A drone's landing flap is a thin formed polycarbonate shell, open below, about 11 mm high at its front; this piece closes the underside. Measured from the hinge line at the inboard end, the flap is 756 mm long. Its trailing edge lies 76.7 mm aft inboard and 60.1 mm aft outboard, in a straight line. The fixed wing's skin ends 0.5 mm ahead of the hinge line, and a cloth hinge is bonded across the gap, on the underside. A control horn stands on the piece 319 mm from the inboard end, 8 to 24 mm aft, and brings up to 0.9 N m, while the air load is spread over the whole length. A nylon block, 26 mm along the span and reaching 30 mm aft, fills the flap round the horn and is bonded to horn, shell and this piece. The left and right flaps mirror each other. We make ten a year, for flights down to -15 °C.

An open shell of half a millimetre twists like a strip of paper, and the horn drives this one from near its middle. Closing it makes a tube. With about 380 mm² enclosed and 150 mm of wall, the torsion constant is 4 x 380² x 0.47 / 150 = 1,800 mm⁴, against about 2 for the open shell.

I laser-cut the sole from 0.5 mm polycarbonate sheet. It is the shell's own material, so the two shrink alike in the cold and the long bond between them stays unloaded.

The front edge stands 0.5 mm behind the hinge line, which leaves a 1 mm gap for the cloth to bend in. The piece is flat with straight edges and no holes, so it can be turned over for the other wing.

The part in CadQuery (millimetres):

```python
"""Flap sole, right wing. X runs aft from the hinge line, Y outboard with the inboard end at 60, Z up from the underside."""

import cadquery as cq

SOLE = 0.5
HINGE_X = 907
HINGE_GAP = 0.5
PLAN = ((0, 985), (820, 967))
START, END = 60, 816


def edge(s):
    """The point on the straight trailing edge at span s."""
    (s0, x0), (s1, x1) = PLAN
    return x0 + (x1 - x0) * (s - s0) / (s1 - s0) - HINGE_X, s


result = (
    cq.Workplane("XY")
    .polyline([edge(END), (HINGE_GAP, END), (HINGE_GAP, START), edge(START)])
    .close()
    .extrude(SOLE)
)
```
